This dark upper cover of a robotic mower carries its controls, camera front and charging rails. Positions are back from the front chassis post, across from the centreline, and up from the ground. It screws (4.2 mm) to posts at 0/0/224 and 273/±24/228, and its rim, up to 253 mm wide, lies in a shell recess. It holds:
- an 80 x 42 mm stop button at 70, travel 4 mm, on 7.4 mm guides at ±28, with 10.4 mm magnet stalks at 61.5/14 and 78.5/−14, sprung with up to 9 N;
- panels 82.4 mm wide from 98 to 296, tops up to 252, held by 2.9 mm screws from below at 106.5/±33.5, 166/±33.5 and 195/±30 and by 14 mm wide hooks at 245/±41.6, with a 14 mm port for their lead at 203/0;
- a rear panel, 146 x 118, from 301, held by 2.9 mm screws from below at 318/±55 and 388/±55;
- a 54 mm badge at 0, on 8 mm wide hooks at ±9.6;
- a trim leaf bonded on each shoulder, −28 to 93;
- the camera front, screwed at −36/±64/241;
- charging rails on both flanks at −29/240, with 3.4 mm pegs ±20 mm along and a lead midway between them.

Sun, rain and hosing; 60,000 a year.

So many parts meet here that one moulding is the surest way to line them up. ASA stands the sun, and the wall is 3 mm.

A raised spine runs down the middle, with low shoulders that drop into the shell. Its tray has a floor at 231 mm, deep enough for the button and panels to sit in. A rib separates the button's bay from the panels. Water will get in, so the floor has five 10 mm drains and two weep slots ahead of the first panel.

The chassis screws stand under the badge and the rearmost tray panel, out of sight but reachable. Holes in the floor guide the button's posts and let its stalks through.

The spine's sides lean 2.5° to release from the mould. Each charging rail sits on a pad raised by 0.6 mm. A side slide forms the pad and its holes, which can't be drawn upward.

CAD program (build123d, mm):

```python
"""Top deck. x runs to the mower's left, y to its rear and z up from the ground; the front chassis post stands at y = -173."""

import math
from functools import cache
from build123d import *

SIDES = (1, -1)
WALL = 3  # shell and deck
DRAFT = 1.5
PILOT = {2.9: 2.3, 3.5: 2.8, 4.2: 3.4}  # cored holes for thread-forming screws
PASS = {2.9: 3.4, 3.5: 4.2, 4.2: 5}  # their clearance holes
FIN_TOP = 252
HOOD_X, HOOD_BOW = 125, 16  # the deck's line is given at HOOD_X; in the middle it lies up to HOOD_BOW further forward
DECK_LINE = [  # y, z at HOOD_X; how much lower the middle lies
    (-272, 128, 0), (-248, 161, 0), (-228, 179, 0), (-204, 195, 1), (-180, 207, 5), (-150, 219, 10), (-117, 230, 13), (-83, 238, 15), (-49, 244, 17), (-16, 248, 19), (18, 250.5, 20),
    (60, 251.7, 20), (110, 252, 19), (160, 252, 18), (200, 251.5, 15), (232, 250, 12), (256, 247, 9), (277, 239, 6), (293, 218, 4), (304, 187, 3), (313, 150, 2)]
SEAM_FRONT = [(80, -221, 200), (129, -209, 16), (119, -91, 2000), (110, 34, 2000)]
SEAM_REAR = [(101.5, 267, 14), (50, 277, 300)]
SPINE_X, SPINE_DRAFT, CROWN, SPINE_SEAM = 77.5, 2.5, 2, (0.6, 248)  # the seam's depth and height
SPINE_LINE = [(-290, 252.5), (-200, 252.5), (-100, 252.5), (0, 252.5), (70, 252.5), (128, 252), (180, 250.7), (220, 249), (248, 246), (268, 239), (284, 222), (292, 204)]
VISOR_TIP, VISOR_FOOT = (-245, 252), (-220, 193)
TRAY_X, TRAY_FRONT, TRAY_REAR, TRAY_FLOOR, TRAY_R = 42, -126, 124, 231, 9
BADGE_Y, BADGE_D, BADGE_TOP, BADGE_T = -173, 54, 252.3, 1.6
REAR_PANEL_X, REAR_PANEL_FRONT, REAR_PANEL_END, PANEL_T = 73, 128, 246, 2
REAR_PANEL_SCREWS, REAR_PANEL_SEAT = [(s * 55, y) for s in SIDES for y in (145, 215)], 238
INSERT_LEAF = [(88, -201, 2), (121, -197, 4), (113, -88, 3), (98, -80, 3), (88.5, -152, 100)]
INSERT_SEAT = 1
BADGE_WELL, BADGE_CATCH, BADGE_HOOK, DECK_SCREWS = 224, 9.6, 8, [(s * 24, 100) for s in SIDES]
STOP_Y = -103
STOP_POSTS, STOP_POST_D = [(s * 28, STOP_Y) for s in SIDES], 7.4
TRAY_RIB = (-80, -76)
TRAY_BOARD_Z = 233.5
DISPLAY_HOLES = [(s * 33.5, y) for s in SIDES for y in (-66.5, -7)]
TRAY_PORT = (0, 30)
TRAY_DRAINS, WEEP_X = [(0, STOP_Y), *((s * 30, y) for s in SIDES for y in (52, 114))], 18
STALK_D = 10.4
RAIN_SCREWS = [(s * 30, 22) for s in SIDES]
HOOK_Y = 72
HOOK_W = 14
BEZEL_SCREWS, BEZEL_LUG = [(s * 64, -209.4) for s in SIDES], (238.5, 241)
RAIL_Y = -202
RAIL_Z = 240
RAIL_PAD, RAIL_PAD_T = [(-250, 234), (-161, 234, 2), (-153, 247), (-250, 247)], 0.6
RAIL_PEG_X, RAIL_PEG_D = 20, 3.4
RAIL_HOLES = [(-RAIL_PEG_X, RAIL_PEG_D + 0.15), (0, 7.4), (RAIL_PEG_X, RAIL_PEG_D + 0.15)]
STOP_SENSORS = [(s * 14, -s * 8.5) for s in SIDES]


def tan(degrees):
    return math.tan(math.radians(degrees))


def mirrored(half):
    """A closed outline from its +x half, which runs from the nose to the tail."""
    return [*half, *((-p[0], *p[1:]) for p in reversed(half) if p[0])]


def oblong(x0, x1, y0, y1, r=0):
    return [(x0, y0, r), (x1, y0, r), (x1, y1, r), (x0, y1, r)]


def outline_edges(corners, grow=0, z=0):
    """Lines and arcs through corners (x, y, radius), counter-clockwise, grown outward."""
    spots, turns = [Vector(c[0], c[1], z) for c in corners], []
    for k, corner in enumerate(corners):
        a, b = (spots[k] - spots[k - 1]).normalized(), (spots[(k + 1) % len(spots)] - spots[k]).normalized()
        angle = math.atan2(a.cross(b).Z, a.dot(b))
        out = Vector(a.Y + b.Y, -a.X - b.X).normalized()
        tip = spots[k] + out * (grow / math.cos(angle / 2))
        r = max(corner[2] + math.copysign(1, angle) * grow, 0.3) if len(corner) > 2 and corner[2] else 0
        leg = r * abs(math.tan(angle / 2))
        turns.append((tip - a * leg, tip - out * math.copysign(r / math.cos(angle / 2) - r, angle), tip + b * leg))
    edges = []
    for k, (start, middle, end) in enumerate(turns):
        edges.append(Edge.make_line(turns[k - 1][2], start))
        if (end - start).length > 1e-6:
            edges.append(Edge.make_three_point_arc(start, middle, end))
    return edges


def outline(corners, grow=0, z=0):
    return Wire(outline_edges(corners, grow, z))


def stepped(corners, *levels):
    """A solid through one outline at several levels (grow, z); its sides are true planes and cones."""
    rims = [outline_edges(corners, *level) for level in levels]
    faces = [Face(Wire(rims[0])), Face(Wire(rims[-1]))]
    for a, b in (pair for low, high in zip(rims, rims[1:]) for pair in zip(low, high)):
        if a.geom_type == GeomType.LINE:
            faces.append(Face(Wire.make_polygon([a @ 0, a @ 1, b @ 1, b @ 0])))
        elif abs(a.arc_center.X - b.arc_center.X) + abs(a.arc_center.Y - b.arc_center.Y) < 1e-6:
            faces.append(Face.revolve(Edge.make_line(a @ 0, b @ 0), math.degrees(a.length / a.radius), Axis(a.arc_center, (a % 0).cross(a % 0.5))))
        else:
            faces.append(Face.make_surface_from_curves(a, b))
    return Solid(Shell(faces)).fix()


def prism(corners, z0, z1, draft=0, grow=0):
    """The outline at z0, extruded to z1; it narrows by the draft on the way."""
    if not draft:
        return Solid.extrude(Face(outline(corners, grow, z0)), (0, 0, z1 - z0))
    return stepped(corners, (grow, z0), (grow - abs(z1 - z0) * tan(draft), z1))


def across(corners, x0, x1):
    """An outline in y and z, extruded along x."""
    return prism(corners, x0, x1).moved(Plane.YZ.location)


def peg(d, z0, z1, at=(0, 0), draft=0):
    """A round of diameter d at z0 that runs to z1; it narrows by the draft on the way."""
    foot, high = Plane((at[0], at[1], z0), x_dir=(1, 0, 0), z_dir=(0, 0, z1 - z0)), abs(z1 - z0)
    return Solid.make_cone(d / 2, d / 2 - high * tan(draft), high, foot) if draft else Solid.make_cylinder(d / 2, high, foot)


def boss(screw, root, top, at):
    """A screw boss from its root to its top."""
    return peg(2.1 * screw, top, root, at, -0.6)


def pilot(screw, top, floor, at):
    """The cored hole of a boss, from its mouth to its floor."""
    return peg(PILOT[screw] + 0.1, top, floor, at, 0.55)


def inset(points, depth):
    """An open line of points, moved to its right."""
    out = []
    for k, p in enumerate(points):
        ways = [(Vector(*b) - Vector(*a)).normalized() for a, b in zip(points[max(k - 1, 0):k + 1], points[max(k, 1):k + 2])]
        way = (ways[0] + ways[-1]).normalized()
        step = depth / way.dot(ways[0])
        out.append((p[0] + way.Y * step, p[1] - way.X * step))
    return out


def chords(points):
    run = [0]
    for a, b in zip(points, points[1:]):
        run.append(run[-1] + math.dist(a[:2], b[:2]))
    return run


def lines(*points):
    return [Edge.make_line(a, b) for a, b in zip(points, points[1:])]


def bowed(y, share):
    """How far a point of the deck's line moves forward toward the middle; the bow fades out toward the tail."""
    return HOOD_BOW * share * min(1, max(0, (60 - y) / 200))


@cache
def valley(depth=0):
    """The hollow shoulders of the deck, and all below them."""
    wires = []
    for x in (-170, 0, 170):
        share = 1 - (x / HOOD_X) ** 2
        top = [Vector(x, *p) for p in inset([(y - bowed(y, share), z - dip * share) for y, z, dip in DECK_LINE], depth + 0.3)]
        wires.append(Wire([Edge.make_spline(top, parameters=chords(DECK_LINE)), *lines(top[-1], Vector(x, top[-1].Y, 100), Vector(x, top[0].Y, 100), top[0])]))
    return Solid.make_loft(wires)


@cache
def crown(depth=0):
    """The spine's top, and all below it."""
    wires = []
    for x in (-100, 0, 100):
        top = [Vector(x, y, z - CROWN * (x / SPINE_X) ** 2) for y, z in inset(SPINE_LINE, depth)]
        wires.append(Wire([Edge.make_spline(top, parameters=chords(SPINE_LINE)), *lines(top[-1], Vector(x, top[-1].Y, 110), Vector(x, top[0].Y, 110), top[0])]))
    return Solid.make_loft(wires)


def spine_sides(depth):
    return prism(oblong(-SPINE_X, SPINE_X, -285, 286), FIN_TOP + 5, 120, -SPINE_DRAFT, -depth - 0.2)


@cache
def spine(depth=0):
    seams = [prism(oblong(x - 2, x + 2, -290, REAR_PANEL_FRONT), SPINE_SEAM[1] - depth, 260, -SPINE_DRAFT) for x in (s * (SPINE_X + 2.2 - SPINE_SEAM[0] - depth) for s in SIDES)]
    body = crown(depth) & spine_sides(depth)
    return body.cut(*seams) if depth < 1 else body


def well(at, floor, depth=0, d=11):
    """A drafted screw well, open upward."""
    return peg(d + 2 * depth, floor - depth, 275, at, -DRAFT)


def rear_panel_plan():
    return oblong(-REAR_PANEL_X, REAR_PANEL_X, REAR_PANEL_FRONT, REAR_PANEL_END, 2)


def leaf(side):
    return [(side * x, y, r) for x, y, r in INSERT_LEAF][::side]


def visor_front(back=0):
    """All that lies ahead of the visor's leaning front, moved back."""
    lean = (VISOR_FOOT[0] - VISOR_TIP[0]) / (VISOR_TIP[1] - VISOR_FOOT[1])
    return across([(-320, 150), *((VISOR_FOOT[0] + back - lean * (z - VISOR_FOOT[1]), z) for z in (150, 270)), (-320, 270)], -120, 120)


@cache
def deck_body(depth=0):
    """Shoulders and spine as a solid, with the tray, the recesses and the screw wells."""
    with BuildPart() as body:
        add(valley(depth))
        add(spine(depth))
        bays = [(TRAY_FRONT, TRAY_RIB[0]), (TRAY_RIB[1], TRAY_REAR)]
        add([prism(oblong(-TRAY_X, TRAY_X, *ends, TRAY_R), TRAY_FLOOR - depth, 270, -0.7, depth - 0.3) for ends in bays], mode=Mode.SUBTRACT)
        if depth < 1:
            add([prism(leaf(s), 180, 270, 0, 0.3 + depth) - valley(INSERT_SEAT + depth) for s in SIDES], mode=Mode.SUBTRACT)
        add(peg(BADGE_D + 0.6 + 2 * depth, BADGE_TOP - BADGE_T - depth, 270, (0, BADGE_Y), -DRAFT), mode=Mode.SUBTRACT)
        add(well((0, BADGE_Y), BADGE_WELL + WALL, depth, 24), mode=Mode.SUBTRACT)
        add(prism(rear_panel_plan(), 225, 270, 0, 0.3 + min(depth, 1)) - crown(PANEL_T + min(depth, 2.4)), mode=Mode.SUBTRACT)
        add([well(at, REAR_PANEL_SEAT, depth, 9) for at in REAR_PANEL_SCREWS], mode=Mode.SUBTRACT)
    return body.part


def deck_holes():
    low, high = TRAY_FLOOR - WALL - 1, TRAY_BOARD_Z + 1
    rounds = [(STOP_POST_D + 0.8, STOP_POSTS), (PASS[2.9], DISPLAY_HOLES + RAIN_SCREWS), (PASS[4.2], DECK_SCREWS), (14, [TRAY_PORT]), (10, TRAY_DRAINS), (STALK_D + 1, stop_magnets())]
    return [*(peg(d, low, high, at) for d, places in rounds for at in places), peg(PASS[4.2], BADGE_WELL - 1, BADGE_WELL + 5, (0, BADGE_Y)),
            *(prism(oblong(s * (BADGE_CATCH - 1.8) - 1.8, s * (BADGE_CATCH - 1.8) + 1.8, BADGE_Y - BADGE_HOOK / 2 - 0.3, BADGE_Y + BADGE_HOOK / 2 + 0.3), BADGE_WELL - 1, BADGE_WELL + 5) for s in SIDES),
            *(peg(PASS[2.9], REAR_PANEL_SEAT - 4, REAR_PANEL_SEAT + 1, at) for at in REAR_PANEL_SCREWS),
            *(prism(oblong(s * (TRAY_X - 2.3) - 1.9, s * (TRAY_X - 2.3) + 1.9, HOOK_Y - HOOK_W / 2 - 1, HOOK_Y + HOOK_W / 2 + 1), low, TRAY_FLOOR + 1) for s in SIDES)]


def weep_slots():
    """They drain the seam ahead of the control panel when the nose points downhill."""
    return [prism(oblong(s * WEEP_X - 6, s * WEEP_X + 6, TRAY_RIB[1] - 1.8, TRAY_RIB[1] + 0.6), TRAY_FLOOR - WALL - 1, TRAY_FLOOR + 5, 1) for s in SIDES]


def rail_hole(side, along, d):
    return peg(d, side * (SPINE_X - 6), side * (SPINE_X + 4), (RAIL_Y + along, RAIL_Z)).moved(Plane.YZ.location)


def stop_magnets():
    return [(x, y + STOP_Y) for x, y in STOP_SENSORS]


with BuildPart() as deck:
    add(deck_body())
    add(across(RAIL_PAD, -90, 90) & spine_sides(-RAIL_PAD_T) - spine_sides(1))
    add(prism(mirrored(SEAM_FRONT + SEAM_REAR), 170, 270, 0, -1.2).fuse(prism(oblong(-81, 81, -260, -200), 170, 270)).clean(), mode=Mode.INTERSECT)
    add(visor_front().fuse(prism(oblong(-90, 90, -230, VISOR_FOOT[0] + 2), 180, VISOR_FOOT[1] - 0.7)), mode=Mode.SUBTRACT)
    add(deck_body(WALL), mode=Mode.SUBTRACT)
    add([boss(2.9, BEZEL_LUG[1] + 9, BEZEL_LUG[1], at) for at in BEZEL_SCREWS] + [peg(6.4, TRAY_FLOOR - 1, TRAY_BOARD_Z, at, 1) for at in DISPLAY_HOLES])
    add(deck_holes() + [pilot(2.9, BEZEL_LUG[1], BEZEL_LUG[1] + 8, at) for at in BEZEL_SCREWS] + weep_slots(), mode=Mode.SUBTRACT)
    add([rail_hole(s, x, d) for s in SIDES for x, d in RAIL_HOLES], mode=Mode.SUBTRACT)

result = deck.part
```
